The right wing of our model airplane ends in a flat face and wants a tip, at most 120 mm long. On a belly landing the wing may drop, so keep the end off the grass.

Datum: that face is x = 0, with the leading edge at y = z = 0 and y aft. The section is NACA 2412, chord 147 mm. A 2 mm locating pin enters 10 mm deep at y 45, z 2.8.

The aileron ends 1.2 mm inboard of the face. Its 2 mm hinge rod comes through at y 118.5, z 1.6 and reaches 37 mm into your piece. Pin and rod both point 5 degrees aft and 0.9 degrees up. You hold the rod's outer end without noticeable play, and it must be possible to pull the whole 275 mm rod out past you. Lift in a pull-out is 3.6 N. One per airplane, 60 airplanes a year.

To keep the end clear of the grass I curve the tip upward by about 30 mm over its 95 mm length. That curve also solves the rod's removal. A slot 5 mm wide starts 28 mm from the joint and opens downward; further out the underside has risen above the rod's line, so the rod slides straight out. Its last 9 mm lie in the slot, where pliers can grip them and one drop of glue holds them.

The bearing at the joint is printed small and drilled to 2.05 mm over 8 mm. Beyond it the bore is 2.3 mm.

The load is small, so foamed PLA is enough. The skin leans as it rises, and I widen the bead to 0.6 mm so that neighbouring layers still overlap. The tip prints standing on its root rib in 0.15 mm layers, which follow the flattening end. The last part is solid.

CAD program (CadQuery, mm):

```python
"""Right wing tip, drawn where it sits on the airplane: the joint face is at x = -455, the tip runs from there toward -x, and the leading edge at the joint is at y 260, z 86."""

import math
import cadquery as cq

SKIN = 0.48  # one bead, on the flying surfaces
TIP_WALL = 0.6  # one wide bead, where the skin leans
RIB = 0.9
GLUE_PLAY = 0.2  # on the diameter of a rod that is glued or pushed in
RUN_PLAY = 0.3  # on the diameter of a hinge rod, between its bearings
FIT_PLAY, LAND = 0.05, 8  # play and length of a hinge's bearings, which are drilled to size after printing
EDGE = 0.8  # thickness of every trailing edge
LEAD_IN = 0.4  # chamfer at the mouth of a bore
CAMBER, CAMBER_AT = 0.02, 0.4
WING_ROOT = (0, 165, 81, 367, 78, 0.12)
WING_END = (455, 260, 86, 407, 86, 0.12)
TIP_X = WING_END[0]
TIP_ROWS = [WING_END, (475, 268, 86.5, 406, 86.5, 0.118), (495, 281, 88, 404, 88.5, 0.115), (515, 299, 92, 400, 94, 0.11),
            (530, 319, 98, 396, 101, 0.11), (542, 344, 107, 391, 109, 0.115), (550, 369, 116, 386, 117, 0.15)]
PIN_D, PIN_LONG = 2, 20
TIP_PIN_Y = 305
ROD_D = 2
ROD_SLOT_AT, ROD_SLOT_HALF = 28, 2.5  # under each wing tip the aileron's hinge rod ends in a slot, where pliers can draw it
AILERON_X, KNUCKLE_X, AILERON_CHORD = 230, 342, 28.5


def smooth(rows, count):
    """Rows at even steps, on curves that pass through the given ones and never overshoot them."""
    steps = [math.hypot(b[0] - a[0], max(abs(v - u) for u, v in zip(a[1:], b[1:]))) for a, b in zip(rows, rows[1:])]
    rates = [[(v - u) / h for u, v in zip(a, b)] for a, b, h in zip(rows, rows[1:], steps)]
    slopes = [rates[0], *([2 * p * q / (p + q) if p * q > 0 else 0 for p, q in zip(a, b)] for a, b in zip(rates, rates[1:])), rates[-1]]
    out = []
    for i in range(count):
        s, k = i * sum(steps) / (count - 1), 0
        while k < len(steps) - 1 and s > steps[k]:
            s, k = s - steps[k], k + 1
        t, h = s / steps[k], steps[k]
        out.append(tuple((1 + 2 * t) * (1 - t) ** 2 * a + t * (1 - t) ** 2 * h * p + t * t * (3 - 2 * t) * b + t * t * (t - 1) * h * q
                         for a, b, p, q in zip(rows[k], rows[k + 1], slopes[k], slopes[k + 1])))
    return out


def root_of(f, low, high):
    """Where f changes its sign between low and high."""
    for _ in range(50):
        mid = (low + high) / 2
        low, high = (mid, high) if (f(mid) > 0) == (f(low) > 0) else (low, mid)
    return low


def half_thick(u, chord, ratio):
    """Half the thickness of a NACA four-digit section at the fraction u of its chord."""
    return 5 * ratio * chord * (0.2969 * math.sqrt(u) - 0.126 * u - 0.3516 * u ** 2 + 0.2843 * u ** 3 - 0.1036 * u ** 4) + EDGE / 2 * u


def mean_line(u, camber):
    return camber * (1 - ((u - CAMBER_AT) / (CAMBER_AT if u < CAMBER_AT else 1 - CAMBER_AT)) ** 2)


def wing_foil(station, wall=0.0, nose=0.0):
    """An airfoil from its leading to its trailing edge; with wall, the room inside it, which begins nose behind the leading edge."""
    x, lead_y, lead_z, trail_y, trail_z, ratio = station
    lead, trail, up = cq.Vector(x, lead_y, lead_z), cq.Vector(x, trail_y, trail_z), cq.Vector(0, 0, 1)
    chord = (trail - lead).Length

    def square(u):
        h = half_thick(u, chord, ratio)
        slope = (half_thick(u + 1e-5, chord, ratio) - h) / (1e-5 * chord)
        return h * h - 2 * h * wall * math.hypot(1, slope) + wall * wall

    first = max(nose, 1.3 * wall) / chord
    last = root_of(lambda u: half_thick(u, chord, ratio) - wall - 0.5, 0.3, 1) if wall else 1
    spots = [first + (last - first) * (k / 12) ** 2 for k in range(13)]
    highs = [0] + [math.sqrt(max(square(u), 0.01)) * (min(1, math.sqrt((u - first) * chord / nose)) if nose else 1) for u in spots[1:]]
    upper, lower = ([lead + (trail - lead) * u + up * (mean_line(u, CAMBER) * chord + way * h) for u, h in zip(spots, highs)] for way in (1, -1))
    points = upper[::-1] + lower[1:]
    return cq.Wire.assembleEdges([cq.Edge.makeSpline(points, parameters=[float(k) for k in range(25)]), cq.Edge.makeLine(points[-1], points[0])])


def wing_station(x):
    """The wing's row at x, between its root and its end."""
    t = (x - WING_ROOT[0]) / (WING_END[0] - WING_ROOT[0])
    return tuple(a + (b - a) * t for a, b in zip(WING_ROOT, WING_END))


def wing_z(x, y):
    """Height of the wing's mean line."""
    _, lead_y, lead_z, trail_y, trail_z, _ = wing_station(x)
    chord = trail_y - lead_y
    u = min((y - lead_y) / chord, 1)
    return lead_z + (trail_z - lead_z) * u + mean_line(u, CAMBER) * chord


def hinge_at(x):
    y = wing_station(x)[3] - AILERON_CHORD
    return cq.Vector(x, y, wing_z(x, y))


def aileron_hinge():
    """The aileron's hinge: x runs along it from the joint face, y points aft."""
    along = (hinge_at(TIP_X) - hinge_at(AILERON_X)).normalized()
    aft = cq.Vector(KNUCKLE_X, *wing_station(KNUCKLE_X)[3:5]) - hinge_at(KNUCKLE_X)
    return cq.Plane(hinge_at(TIP_X), along, along.cross(aft))


HINGE = aileron_hinge()
TIP_PIN = cq.Vector(TIP_X, TIP_PIN_Y, wing_z(TIP_X, TIP_PIN_Y))


def hinge_block(x0, x1, half, z0, z1):
    """A block along the hinge, half wide to either side of it."""
    return cq.Workplane(HINGE).workplane(offset=z0).moveTo(x0, 0).box(x1 - x0, 2 * half, z1 - z0, centered=(False, True, False))


def rod(start, way, d, length):
    return cq.Solid.makeCylinder(d / 2, length, start, way)


def mouth(start, way, d):
    """The lead-in of a bore that begins at start and runs along way."""
    return cq.Solid.makeCone(d / 2 + LEAD_IN + 0.3, d / 2 - 0.1, LEAD_IN + 0.4, start - way * 0.3, way)


def web(start, end, bead=SKIN):
    """An upright wall of one bead between two points of the plan."""
    (x0, y0), (x1, y1) = start, end
    outline = [(x0, y0 - bead / 2), (x1, y1 - bead / 2), (x1, y1 + bead / 2), (x0, y0 + bead / 2)]
    return cq.Workplane("XY").polyline(outline).close().extrude(140)


def wing_rib(x0, x1, windows):
    """A rib across the span with round-ended windows (y from, y to, height)."""
    plate = cq.Workplane("YZ", origin=(x0, 0, 0)).moveTo(500, 70).rect(700, 140)
    for y0, y1, high in windows:
        y = (y0 + y1) / 2
        plate = plate.moveTo(y, wing_z(x1, y)).slot2D(y1 - y0, high)
    return plate.extrude(x1 - x0)


def pin_keep(middle):
    """The boss round a pin, pointed at both ends so that it prints without support."""
    d, end = PIN_D + 2.4, PIN_LONG / 2 + 0.6
    outline = [(-end - d / 2, 0), (-end - d / 2, 0.1), (-end, d / 2), (end, d / 2), (end + d / 2, 0.1), (end + d / 2, 0)]
    return cq.Workplane(cq.Plane(middle, HINGE.xDir, HINGE.zDir)).polyline(outline).close().revolve(360, (0, 0), (1, 0))


def make_left_wing_tip():
    rows, along = smooth(TIP_ROWS, 12), HINGE.xDir
    slot, half = ROD_SLOT_AT, ROD_SLOT_HALF
    keeps = (
        wing_rib(TIP_X - 2, TIP_X + RIB, [(272, 298, 8), (312, 366, 7)])
        .add(web((TIP_X - 2, TIP_PIN_Y), (TIP_X + 14, TIP_PIN_Y + 1)))
        .add(pin_keep(TIP_PIN))
        .add(hinge_block(-2, slot + 28, half + RIB, -9, 20))
    )
    room = cq.Solid.makeLoft([wing_foil(r, TIP_WALL, 3) for r in [(TIP_X - 0.5, *rows[0][1:]), *rows[1:9]]])
    x, lead_y, lead_z, trail_y, trail_z, _ = rows[8]
    roof = cq.Solid.makeLoft([wing_foil(rows[8], TIP_WALL, 3), wing_foil((x + 3.5, lead_y + 10, lead_z + 1.3, trail_y - 10, trail_z + 1.6, 0.015))], True)
    hollow = cq.Workplane(obj=room).cut(keeps, clean=False).add(roof)

    tip = cq.Workplane(obj=cq.Solid.makeLoft([wing_foil(r) for r in rows])).cut(hollow)

    # the socket of the pin that lies across the joint
    tip = tip.cut(rod(TIP_PIN - along, along, PIN_D + GLUE_PLAY, PIN_LONG / 2 + 1.2)).cut(mouth(TIP_PIN, along, PIN_D + GLUE_PLAY))

    # the bore of the hinge rod: wide as printed, and close in its bearing
    start, slot_start = HINGE.origin, HINGE.toWorldCoords((slot, 0, 0))
    return (
        tip.cut(rod(start, along, ROD_D + FIT_PLAY, slot + 1))
        .cut(rod(start + along * LAND, along, ROD_D + RUN_PLAY, slot + 1 - LAND))
        .cut(mouth(start, along, ROD_D + FIT_PLAY))
        .cut(hinge_block(slot, slot + 40, half, -9, ROD_D / 2 + LEAD_IN + 0.3))
        .cut(mouth(slot_start, along * -1, ROD_D + RUN_PLAY))
    )


left = make_left_wing_tip()

result = left.mirror("YZ")
```
